- Keeps heat in or out of a stainless bath at -25 to 150 °C inside a steel cabinet.
- Datum: tank centre at the deck's underside; y to the rear, depths downward.
- Tank outside: 170 x 344 mm, 31 mm corners, 151 deep. Its 1 mm flange under the deck is 192 x 366.
- Tubes of 9.52 mm leave the floor at (±44, 152) and (0, 135).
- Cabinet walls: x = ±116.5, y = -192.8 and +195.8. The side walls' top edges turn in to x = ±107.5 at depth 12.8.
- Nuts 8 mm wide hang under the deck at x = ±101.
- The deck is welded to the tank before the foam is poured. Its rim hangs to depth 11.5, with its inside at x = ±114.3, y = -220.8 and +197. Two screws through the rear rim, at x = ±70 and depth 7, reach in to y = +188.
- Screw ends at x = ±106, depth 67, reach in to y = -185 and +188. Catches 11 mm wide at x = ±93, depth 46, reach y = -186.
- A fan housing lies below, at depth 189.
- One per machine, 3,000 a year.

Foam poured round the finished tank fills every gap against it, so the tank serves as the core and a fixture forms the outside. The foam is rigid polyisocyanurate, chosen for heat up to 150 °C, which is the bath's own limit and leaves no margin.

The body is 228 x 384 mm at its top and narrows by 1° so that it leaves the fixture. This gives 27 to 29 mm at the sides, 18 to 20 mm at the ends and 30 mm under the floor, 8 mm above the fan housing. The ends are thinner than the sides, because the cabinet's length is used up.

Above a depth of 14 mm the foam steps in to a collar just wider than the tank's flange and only about 12 mm thick. The step passes under the cabinet's turned-in edges and clears the nuts and the rim's screws.

The deck's rim ends only 2.5 mm above the step, so a rigid fixture would be locked in the channel round the collar. Soft silicone strips, grooved over the nuts, must fill that channel during the pour. They are then pulled out lengthwise at the rounded corners, where the channel is open below.

Vertical corners have a 55 mm radius. Square ones would run into the screw ends and the catches.

The model, in build123d:

```python
"""Insulation."""

from build123d import *

PANEL_T = 1.0
DRAFT = 1.0
DRAIN_Y = 330
TANK_W, TANK_L, TANK_H, TANK_Y = 168, 342, 150, 195
TANK_R, FLOOR_R, MOUTH_R, TANK_FLANGE = 30, 10, 5, 12
FOAM_W, FOAM_L, FOAM_R, FOAM_FLOOR, FOAM_DROP = 228, 384, 55, 30, 14
EVAPORATOR_COIL = (64, 12, 5)
TAIL_X = 44
PUMP_Y = 283
TAIL_Y = PUMP_Y + EVAPORATOR_COIL[0]
FLOOR_HOLES = [(-TAIL_X, TAIL_Y - TANK_Y), (TAIL_X, TAIL_Y - TANK_Y), (0, DRAIN_Y - TANK_Y)]
PIPE_HOLE = 9.6
DOWN = (0, 0, -1)
CUT = Mode.SUBTRACT


def tank_outline(grow):
    return RectangleRounded(TANK_W + 2 * grow, TANK_L + 2 * grow, TANK_R + grow)


def bowl(grow, flange):
    """All that lies above the tank's inside, or grown by the sheet above its outside."""
    with BuildPart() as form:
        with BuildSketch(Plane.XY.offset(-grow)):
            tank_outline(grow)
        extrude(amount=-TANK_H)
        fillet(form.edges().group_by(Axis.Z)[0], FLOOR_R + grow)
        with BuildSketch(Plane.XY.offset(-grow)):
            tank_outline(flange)
        extrude(amount=20)
        underside = form.faces().filter_by(Plane.XY).sort_by(Axis.Z)[1]
        fillet(underside.inner_wires()[0].edges(), MOUTH_R - grow)
    return form.part


floor = TANK_H + PANEL_T
with BuildPart() as foam:
    with BuildSketch(Plane.XY.offset(-FOAM_DROP)):
        RectangleRounded(FOAM_W, FOAM_L, FOAM_R)
    extrude(amount=floor + FOAM_FLOOR - FOAM_DROP, dir=DOWN, taper=DRAFT)
    with BuildSketch(Plane.XY.offset(-FOAM_DROP)):
        tank_outline(TANK_FLANGE + 1)
    extrude(amount=FOAM_DROP - PANEL_T, taper=2 * DRAFT)
    add(bowl(PANEL_T, TANK_FLANGE), mode=CUT)
    with Locations([(x, y, -floor) for x, y in FLOOR_HOLES]):
        Hole(PIPE_HOLE / 2)

result = foam.part
```
